- Underside of a hollow keyboard shelf on the front of a dicing saw. For service the whole shelf swings down on two hinges at its rear.
- Datum: the hinge axis, at the shelf's mid-width. Distances run forward along the underside, which rises at 24 degrees.
- The underside's outer face passes 3 mm below the axis.
- Hinge barrels: 6 mm in diameter, 26 mm long, centred 140 mm left and right. On each, the half toward the shelf's end has a welding lip that lies on the inner face; the other half is welded to the chamber's wall.
- The chamber's upright front wall is 3 mm behind the axis.
- The shelf's end plates are 497 mm apart inside. Its front sheet, 1.5 mm stainless, ends 108.5 mm forward.
- An air outlet with an M10 thread passes through at 195 mm left, 33.5 mm forward.
- Load: the hanging shelf, about 2.5 kg.
- Splashes of water.
- 150 a year.

This part closes the shelf into a box and carries its hinges, so the rear edge matters most. The sheet begins directly under the hinge axis. There its edge swings at a 3 mm radius and reaches the chamber's wall only when the shelf hangs down. If it began 3.5 mm further back, its corner would swing at √(3.5² + 3²) = 4.6 mm and strike the wall, which is 3 mm away.

I laser cut it from 1.5 mm stainless 304, like the shelf's front sheet to which it is welded. It stays flat, 497 mm wide and 108.4 mm deep, and fits between the end plates.

Two notches, 27 mm wide and 3 mm deep, let the hinge barrels sink into the sheet's plane, with 0.5 mm at each end, so that the lips lie flat on the inner face for welding. At the inner face a barrel reaches √(3² − 1.5²) = 2.6 mm forward of the axis. A notch 2.5 mm deep would reach only 2.56 mm, and the sheet's edge would rub on the half of the barrel that is fixed to the wall. The 3 mm depth leaves 0.4 mm round the barrels. A 10.2 mm hole takes the M10 air outlet.

The sheet is brushed, and passivated after welding.

CAD program (CadQuery, mm):

```python
"""Shelf floor. The origin is on the outer face, 3.54 mm behind the hinge axis; y runs forward, and z points down, out of the shelf."""

import cadquery as cq

HALF_W = 250
SHEET = 1.5
INNER_X = HALF_W - SHEET
SHELF_FLOOR_Y = 3.6  # begins under the hinges' axis, so that it swings clear of the chamber's wall
SHELF_FLOOR_L = 112  # ends at the edge of the shelf's front sheet, to which it is welded
SHELF_HINGE_X = 140
SHELF_HINGE_L = 26
AIR_OUTLET_AT = (-195, 37)

hinge_notches = (
    cq.Workplane("XY")
    .pushPoints([(-SHELF_HINGE_X, 0), (SHELF_HINGE_X, 0)])
    .rect(SHELF_HINGE_L + 1, 2 * (SHELF_FLOOR_Y + 3))  # 3 deep, so that the edge clears the barrels
    .extrude(-SHEET)
)

air_outlet = cq.Workplane("XY").center(*AIR_OUTLET_AT).circle(10.2 / 2).extrude(-SHEET)

result = (
    cq.Workplane("XY")
    .moveTo(-INNER_X, SHELF_FLOOR_Y)
    .lineTo(INNER_X, SHELF_FLOOR_Y)
    .lineTo(INNER_X, SHELF_FLOOR_L)
    .lineTo(-INNER_X, SHELF_FLOOR_L)
    .close()
    .extrude(-SHEET)
    .cut(hinge_notches)
    .cut(air_outlet)
)
```
